In each wing of a drone, a glass-fibre sleeve holds the tube that joins the wings, and near the sleeve's outer end its load must pass into the plywood spar. With y aft from the leading edge at the wing's root and z up from the chord plane, in mm, the spar's rear face is at y = 69.5, and the sleeve, 22 across, runs parallel to it at y = 83, z = 9. The skins lie at about z = -7 and 22. A rib closes the space outboard, and it and the other ribs hold the sleeve against twist. In a 3.8 g pull-up the sleeve presses vertically here with about 490 N. Two for each aircraft make 240 a year, all bonded in for life.

The gap between spar and sleeve is only 2.5 mm at its narrowest, and one side is round. A printed PA12 block fills it with a flat face for the spar and a groove for the sleeve, so thin glue lines carry the load on both sides.

Length sets the glue stress. The block is 70 mm long and 15 high, so its flat face has 1,050 mm² and 490 N gives 0.47 MPa in shear. The groove wraps 16.5 mm of the sleeve's circumference, 1,155 mm², and sees a little less.

The groove is 22.2 mm across, which leaves 0.1 mm for glue and 2.4 mm of nylon at the thinnest place. The height of 15 mm keeps the block clear of both skins. It is the same from end to end and top to bottom, so one piece serves both wings.

The model, in CadQuery:

```python
"""Sleeve cradle. It passes the joiner's load from the end of the sleeve into the spar's web."""

import cadquery as cq

PLY = 3
SPAR_Y = 68
JOINER_Y = 83
JOINER_Z = 9
SLEEVE_D = 22
CRADLE_LONG = 70

web_face = SPAR_Y + PLY / 2

sleeve = (
    cq.Workplane("YZ")
    .moveTo(JOINER_Y, JOINER_Z)
    .circle((SLEEVE_D + 0.2) / 2)
    .extrude(CRADLE_LONG, both=True)
)

result = (
    cq.Workplane("XY", origin=(0, web_face, JOINER_Z))
    .box(CRADLE_LONG, JOINER_Y - 5 - web_face, 2 * 7.5, centered=(True, False, True))
    .cut(sleeve)
)
```
